Inside a robot's elbow, a motor pinion turns a hollow shaft through this gear. Positions run rearward from the back face of the shaft's ball bearing.
- Shaft seat: 54.03 mm, for a press fit in a 54 mm bore, from −1 to 43, with a 6 × 6 × 14 key centred at 17 and standing 2.5 mm proud.
- Ball bearing, 55 × 90: its inner ring, 66 mm outside, needs holding from behind. Fixed screw heads round its outer ring stand 7 mm high, and with their washers reach from a 43 mm to a 61 mm radius.
- Pinion: module 2, 52 teeth, 20°, 124 mm away, teeth from 24 to 44.
- Another gear starts at 47, and its pinion, which reaches in behind this gear's rim, at 46. The housing is 158 mm across.
- 32 N m at peak, both ways, 2,610 rpm, greased.
- Quantity: 300 a year.

The pinion and its distance fix 72 teeth of module 2, 148 mm over the tips, which leaves 5 mm to the housing.

The teeth are 18 mm wide, from 25 to 43, so the pinion overlaps them by 1 mm at each end. Peak tooth force is only 32 / 0.072 = 444 N, about 29 MPa in the root. Wear at 2,610 rpm counts for more, so the gear is 16MnCr5, hobbed and case-hardened, with each tooth 0.12 mm thin for backlash.

A 66 mm hub, 25 mm long, reaches forward to the bearing. It holds the inner ring, passes inside the fixed screw heads, and keeps the tooth disc 18 mm behind them. It also gives the 54 mm bore 43 mm of length on the shaft. The keyway runs right through, and leaves 3.2 mm of hub over the key.

The model, in CadQuery:

```python
"""J4 wheel. z runs rearward from the robot's wrist centre; the bearing's back face, zero in the brief, lies at z = 1017."""

import math
import cadquery as cq

LEAD_IN = 0.5
SPUR_THINNING = 0.12

module, teeth = 2, 72
start, end = 1042, 1060  # from the wrist centre
hub, hub_start = 66, 1017
bore = 54

# A DIN 6885 key on the +x side of a shaft; `sunk` is its seat's depth
key_width, key_height, sunk = 6, 6, 3.5
floor = bore / 2 - sunk
roof = floor + key_height + 0.3


def polar(radius, angle):
    return radius * math.cos(math.radians(angle)), radius * math.sin(math.radians(angle))


def flank(module, teeth, backlash, angle=20, rises=(-1.25, 0, 1)):
    """Points (radius, half angle) up one involute flank, so many modules above the pitch circle."""
    pitch = module * teeth / 2
    base = pitch * math.cos(math.radians(angle))

    def rolled(r):
        pressure = math.acos(min(base / r, 1))
        return math.tan(pressure) - pressure

    half = (math.pi * module / 2 - backlash) / (2 * pitch) + rolled(pitch)
    return [(r, math.degrees(half - rolled(r))) for r in (pitch + rise * module for rise in rises)]


def tooth_gaps(side, teeth, start, end, root):
    """The gaps between flanks that are arcs, and run on straight to the root."""
    step = 360 / teeth
    near, far = [polar(r, a) for r, a in side], [polar(r, step - a) for r, a in side]
    gap = (
        cq.Workplane("XY", origin=(0, 0, start))
        .moveTo(*near[0])
        .threePointArc(near[1], near[2])
        .lineTo(*polar(side[-1][0] + 1, step / 2))
        .lineTo(*far[2])
        .threePointArc(far[1], far[0])
        .lineTo(*polar(root[0], step - root[1]))
        .lineTo(*polar(*root))
        .close()
        .extrude(end - start)
        .val()
    )
    return cq.Workplane("XY").polarArray(0, 0, 360, teeth).eachpoint(lambda loc: gap.moved(loc))


root, *side = flank(module, teeth, SPUR_THINNING, rises=(-1.25, -0.7, 0.1, 1))

boss = (
    cq.Workplane("XY", origin=(0, 0, hub_start))
    .circle(hub / 2)
    .extrude(start - hub_start)
    .faces("<Z")
    .chamfer(LEAD_IN)
)
keyway = (
    cq.Workplane("XY", origin=(0, 0, hub_start))
    .box(roof, key_width, end - hub_start, centered=(False, True, False))
)

wheel = (
    cq.Workplane("XY", origin=(0, 0, start))
    .circle(module * (teeth + 2) / 2)
    .extrude(end - start)
    .edges("%CIRCLE")
    .chamfer(LEAD_IN)
    .union(boss)
    .faces("<Z")
    .workplane(origin=(0, 0, hub_start))
    .hole(bore)
    .edges("%CIRCLE")
    .edges(cq.selectors.RadiusNthSelector(0))
    .chamfer(LEAD_IN)
    .cut(keyway)
    .cut(tooth_gaps(side, teeth, start, end, root))
)

result = wheel
```
